Above the left drive wheel of a warehouse robot, something must carry the covers and shelter the cables; 300 a year. The datum is on the floor below the wheel's axle, at the frame wall's outer face: x forward, y outward, z up.
- The wall has M5 threads at x −150 and 75, z 197.
- The roof stands on two M4 standoffs at x ±60, y 17.7, with their feet at z 242.
- The side cover stands on two M4 standoffs at x ±25, z 222, with their feet at y 74.7.
- The wheel is 200 mm in diameter with its axle at z 100. It fills y 51 to 110 and can rise 9 mm.
- Cables run lengthwise over the wheel in a way about 60 mm wide.
- Other brackets begin at x −270 and x 147.
- A person may lean on the roof's edge, at y 108, with 300 N.

The standoffs need a level face and an upright one, and the wall needs a third. A channel bent from one sheet gives all three, and the space inside it, 65 mm wide, is the cable duct.

I use 4.76 mm S235, laser-cut and bent to an inside radius of 6 mm. An M4 thread gets more than its own diameter of depth in that sheet, so no nuts are needed inside the duct. Leaning on the roof's edge gives 300 × 108 = 32.4 N m over a 348 mm length, only 25 MPa.

The inner leg reaches down to z 185 and takes the two wall screws in 5.5 mm holes. Over the wheel the outer leg stops at z 216. The wheel's top rises to 209, so 7 mm remain. At the rear end a 41 mm wide strip of the outer leg runs on down to z 135, with a 20 × 40 mm window in it.

The duct is open below. Over its 348 mm, 4 mm of slack lets an untied cable sag 23 mm, down to the turning wheel. So the top has two pairs of 6 mm holes for cable ties, at x −100 and 0, y 20 and 55. In the 100 mm between the two ties the same slack sags only 12 mm, and the cable stays clear of the wheel.

The model, in CadQuery:

```python
"""Left beam. A channel over the wheel: it carries the covers and is the cable duct.
Here y starts at the robot's centre line, so the wall's outer face is at y 287.3; x and z are the brief's."""

import cadquery as cq

T_THIN = 1.52
T_SHEET = 3.04
T_STRAP = 4.76
T_WALL = 6.35
T_PAD = 9.53
T_BAR = 19.05
BEND_R = {T_THIN: 1.5, T_SHEET: 4, T_STRAP: 6, T_WALL: 15}  # inside radius for each gauge
CLEAR = {3: 3.4, 4: 4.5, 5: 5.5, 6: 6.6, 8: 9, 10: 11, 12: 13.5, 16: 17.5}
SIDES = (-1, 1)  # rear, front
HALF_L = 542
HALF_W = 395
SHELL = 3
ROOF = 255
COVER_SCREW_X = 60
COVER_SCREW_Y = 305
ARCH_SCREW = (25, 222)
ROOF_GAP = 10
SKIRT_GAP = 30
ROCKER_OUT, THRUST_T, END_PLAY = 320, 3.7, 0.8  # the wheel's arm outside the wall: its outer face, its bush's flange and its end play
ROCKER_GAP = THRUST_T + END_PLAY / 2
WALL_OUT = ROCKER_OUT - T_BAR - ROCKER_GAP - T_PAD
BEAM_X, BEAM_LEG, BEAM_LOW, BEAM_FOOT, BEAM_SCREWS, BEAM_SCREW_Z = (-256, 92), (41, 135), 216, 185, (-150, 75), 197
BEAM_WINDOW = (20, 40, 175)  # in the leg: width, height, middle
TIE_D, BEAM_TIES = 6, ((-100, 0), (20, 55))  # holes for cable ties in the top: places along the beam, and from the wall's face
BEAM_TOP, BEAM_OUT = ROOF - SHELL - ROOF_GAP, HALF_W - SHELL - SKIRT_GAP

# the bent channel, open downwards
beam = (
    cq.Workplane("YZ", origin=(BEAM_X[0], 0, 0))
    .polyline([
        (BEAM_OUT, BEAM_LEG[1]),
        (BEAM_OUT, BEAM_TOP),
        (WALL_OUT, BEAM_TOP),
        (WALL_OUT, BEAM_FOOT),
        (WALL_OUT + T_STRAP, BEAM_FOOT),
        (WALL_OUT + T_STRAP, BEAM_TOP - T_STRAP),
        (BEAM_OUT - T_STRAP, BEAM_TOP - T_STRAP),
        (BEAM_OUT - T_STRAP, BEAM_LEG[1]),
    ])
    .close()
    .extrude(BEAM_X[1] - BEAM_X[0])
)
beam = beam.edges("|X").edges(">>Z[-2]").fillet(BEND_R[T_STRAP])
beam = beam.edges("|X").edges(">Z").fillet(BEND_R[T_STRAP] + T_STRAP)

# the outer side: cut short beyond the leg, with a window in the leg
opening = cq.Sketch().rect(HALF_L, BEAM_LOW).vertices().fillet(6)
window = cq.Sketch().rect(*BEAM_WINDOW[:2]).vertices().fillet(3)
outer_side = cq.Workplane("XZ", origin=(0, BEAM_OUT, 0))
beam = (
    beam.copyWorkplane(outer_side)
    .placeSketch(
        opening.moved(cq.Location((BEAM_X[0] + BEAM_LEG[0] + HALF_L / 2, BEAM_LOW / 2, 0))),
        window.moved(cq.Location((BEAM_X[0] + BEAM_LEG[0] / 2, BEAM_WINDOW[2], 0))),
    )
    .cutBlind(T_STRAP)
)
beam = (
    beam.copyWorkplane(outer_side)
    .pushPoints([(s * ARCH_SCREW[0], ARCH_SCREW[1]) for s in SIDES])
    .circle(4 / 2)
    .cutBlind(T_STRAP)
)

# screws to the wall
beam = (
    beam.copyWorkplane(cq.Workplane("XZ", origin=(0, WALL_OUT, 0)))
    .pushPoints([(x, BEAM_SCREW_Z) for x in BEAM_SCREWS])
    .hole(CLEAR[5], 2 * T_STRAP)
)

# cover screws and cable ties in the top
top = cq.Workplane("XY", origin=(0, 0, BEAM_TOP))
beam = (
    beam.copyWorkplane(top)
    .pushPoints([(s * COVER_SCREW_X, COVER_SCREW_Y) for s in SIDES])
    .hole(4, 2 * T_STRAP)
)
beam = (
    beam.copyWorkplane(top)
    .pushPoints([(x, WALL_OUT + y) for x in BEAM_TIES[0] for y in BEAM_TIES[1]])  # the ties keep the cables off the wheel
    .hole(TIE_D, 2 * T_STRAP)
)

result = beam
```
